We need a seal for the encoder lead, 7.1 thick, where it leaves a servo motor's rear cover.

Datum: the housing's rear face, z to the rear, heights from the shaft's axis. The housing's top flat is at 40; a spigot of radius 36.8 stands behind the face. The cover's rim stops at z = 0.8, on a gasket that is open for the seal: its ends stand 10.2 apart and have to meet it. From there, at height 40.3, its outside slopes up at 22° to the axis for 13 mm. The lead crosses the middle of this slope at right angles.

The slope has a U notch: radius 4.7 round the lead, opening to 10.2 wide at the rim. A clamp lies on the slope, with a conical hollow round the lead, 9.1 at its mouth, 8.4 at its floor, 1.9 deep. A ferrule on the lead, 8.6 across, begins 5 under the slope, and passes on pulls of up to 100 N.

Dust and coolant splash. 20,000 a year.

The seal has to close on four things at once: the notch, the housing's face, the gasket's ends and the lead. Moulded NBR does this by being a little too big. It is 0.2 mm oversize on each side of the notch, 0.2 to 0.3 mm at each end of the gasket, and reaches 0.4 mm past the housing's face, so closing the cover squeezes it. The bore is 6.8 for the 7.1 lead.

A collar on the slope side is 9 across at its tip and 2 high. The clamp's cone narrows to 8.4 and is 1.9 deep, so tightening the clamp presses the collar onto the jacket. The body ends 5 mm under the slope, where the ferrule bears on it; a pull then squeezes the rubber against the clamp, which needs a test at 100 N. The underside stays 0.2 above the spigot. A half-oval tongue, 1 mm thick, lies on the housing's top.

The model, in build123d:

```python
"""Encoder grommet. Squeezed between the cover's notch and the housing's face; its origin is on the slope, with z along the lead."""

import math
from build123d import *

FRAME_W = 80
FLANGE_T = 8
LAND_H = 1
FRAME_AT = FLANGE_T + LAND_H
FRAME_L = 97
HOUSING_AT = FRAME_AT + FRAME_L
HOUSING_L = 42
REAR_SPIGOT_D = 73.6
ENCODER_AT = HOUSING_AT + HOUSING_L
COVER_GASKET_T = 1
GASKET_SQUEEZE = 0.2  # of its thickness
GROMMET_SQUEEZE = 0.2  # a side
COVER_AT = ENCODER_AT + (1 - GASKET_SQUEEZE) * COVER_GASKET_T
HUMP_FOOT = FRAME_W / 2 + 0.3
SLOPE_ANGLE = 22
SLOPE_L = 13
NOTCH_R = 4.7
NOTCH_MOUTH = 11
GROMMET_COLLAR = (9, 2)  # across its tip, high
GROMMET_DEPTH = 5
TONGUE = (19.4, 5.4)  # wide, long
TONGUE_GAP = 0.3  # to the cover's rim
TONGUE_PROUD = 1
LEAD_D = 7.1
GROMMET_BORE = LEAD_D - 0.3


def tan(degrees):
    return math.tan(math.radians(degrees))


def section(points, rounds=()):
    """Half section through the axis, from (radius, z); rounds: (index of a corner, radius)."""
    with BuildSketch(Plane.XZ) as sketch:
        with BuildLine():
            Polyline(*points, close=True)
        make_face()
        for k, radius in rounds:
            fillet(sketch.vertices().sort_by_distance((*points[k], 0))[0], radius)
    return sketch.sketch


def cone(d, z_from, z_to, draft):
    """A round boss or core, d across at z_from, that narrows toward z_to."""
    with BuildPart() as body:
        revolve(section([(0, z_from), (d / 2, z_from), (d / 2 - abs(z_to - z_from) * tan(draft), z_to), (0, z_to)]), Axis.Z)
    return body.part


SLOPE_UP = Vector(0, math.sin(math.radians(SLOPE_ANGLE)), math.cos(math.radians(SLOPE_ANGLE)))
SLOPE = Plane(Vector(0, HUMP_FOOT, 0) + SLOPE_UP * SLOPE_L / 2, x_dir=(1, 0, 0), z_dir=(0, SLOPE_UP.Z, -SLOPE_UP.Y))
RIDGE = Vector(0, HUMP_FOOT, 0) + SLOPE_UP * SLOPE_L


def lead_notch(grow=0):
    """The U in the hump's slope that takes the grommet, open toward the cover's rim."""
    with BuildPart() as notch:
        with BuildSketch(SLOPE.offset(1)):
            with BuildLine():
                radius, mouth = NOTCH_R + grow, NOTCH_MOUTH / 2 + grow
                Polyline((-radius, 0), (-mouth, SLOPE_L), (mouth, SLOPE_L), (radius, 0))
                ThreePointArc((radius, 0), (0, -radius), (-radius, 0))
            make_face()
        extrude(amount=-11)
    return notch.part


front = ENCODER_AT - COVER_AT - 2 * GROMMET_SQUEEZE
with BuildPart() as tongue:  # half an oval on the housing's top
    with BuildSketch(Plane((0, FRAME_W / 2, -TONGUE_GAP), x_dir=(1, 0, 0), z_dir=(0, 1, 0))):
        Ellipse(TONGUE[0] / 2, TONGUE[1])
        Rectangle(2 * TONGUE[0], 2 * TONGUE[1], align=(Align.CENTER, Align.MIN), mode=Mode.INTERSECT)
    extrude(amount=TONGUE_PROUD)
    fillet(tongue.edges().group_by(Axis.Y)[-1].filter_by(GeomType.ELLIPSE), TONGUE_PROUD / 2)
with BuildPart() as bung:
    add(lead_notch(GROMMET_SQUEEZE))
    with BuildSketch(Plane.YZ):
        inner = SLOPE.origin - SLOPE.z_dir * GROMMET_DEPTH
        floor, back = REAR_SPIGOT_D / 2 + 0.2, inner + SLOPE_UP * SLOPE_L / 2
        knee = inner + SLOPE_UP * (floor - inner.Y) / SLOPE_UP.Y
        Polygon((floor, front), (HUMP_FOOT, front), (HUMP_FOOT, 0), (RIDGE.Y, RIDGE.Z), (back.Y, back.Z), (floor, knee.Z), align=None)
    extrude(amount=NOTCH_MOUTH, both=True, mode=Mode.INTERSECT)
    add(tongue.part)
with BuildPart() as grommet:
    add(SLOPE.to_local_coords(bung.part))
    add(cone(GROMMET_COLLAR[0], GROMMET_COLLAR[1], -1, -3))
    Cylinder(GROMMET_BORE / 2, 4 * GROMMET_DEPTH, mode=Mode.SUBTRACT)

result = grommet.part
```
